The lifting carriage of a transport vehicle is a rectangle of steel tubes. At each corner a nut pushes up 50 mm to one side of the cross tube and twists it. This part must lead the twist into the long tube.

Datum: top middle of the cross tube's end.

- Cross tube: 38.1 mm wide, 88.9 mm high, wall 2.1 mm, open at the end.
- Long tube: 38.1 mm square, wall 2.1 mm, long edges rounded to R4.2, leaving the cross tube's side at a right angle. Its top and outer face are flush with the cross tube's top and end.
- Nut force up to 2.3 kN, so 115 Nm at the corner.
- The open end must be closed, but air must escape while the carriage is heated.
- Grease nipples stand 41 mm to each side, 69 mm down; a sheet apron hangs 23 mm outside.
- 480 a year.

The cross tube's end and the long tube's outer face lie in one plane, so a flat L-shaped plate covers both. It is laser-cut from 3.04 mm S235 and welded round.

Its upright limb closes the cross tube. Its arm laps 65 mm along the long tube and turns the twist into bending there. Even if the arm carried all 115 Nm alone, its 36.1 mm height gives 660 mm³ and 174 MPa, below the steel's 235. In fact the tubes' own joint shares the load.

The plate stays 1 mm inside the tubes' outer edges, which leaves a ledge for the fillet weld round the cross tube's end. Along the arm the long tube's rounded edges fall back 1.5 mm behind the plate's edge, and the weld must fill that groove. The inner corner, where arm meets limb, has R20 to spread the stress, and it stays above the grease nipple. There the plate bridges the angle between the tubes and leaves no ledge, so the weld runs along its back. A 4 mm hole near the foot vents the tube.

The part in CadQuery (millimetres):

```python
"""Corner plate."""

import cadquery as cq

STRIP_T = 3.04
BEAM_W = 38.1
BEAM_H = 88.9
BEAM_LAP, WELD_LEDGE, BEAM_VENT = 65, 1, 4


def make_corner_plate():
    """Closes a cross beam's end and laps along a long beam, which so takes the twist from the nut that stands beside the cross beam.

    The origin lies in the middle of the plate's thickness, 1.52 outside the top middle of the cross beam's end; x runs along the arm and y up.
    """
    half, tip = BEAM_W / 2 - WELD_LEDGE, BEAM_W / 2 + BEAM_LAP
    top, step, foot = -WELD_LEDGE, WELD_LEDGE - BEAM_W, WELD_LEDGE - BEAM_H
    return (
        cq.Workplane("XY")
        .polyline([(-half, top), (tip, top), (tip, step), (half, step), (half, foot), (-half, foot)])
        .close()
        .moveTo(0, foot + 10)
        .circle(BEAM_VENT / 2)
        .extrude(STRIP_T / 2, both=True)
        .edges("|Z").edges("<X or <Y").fillet(3)
        .edges("|Z").edges(">X").fillet(8)
        .edges("|Z").edges(cq.selectors.NearestToPointSelector((half, step, 0))).fillet(20)
    )


result = make_corner_plate()
```
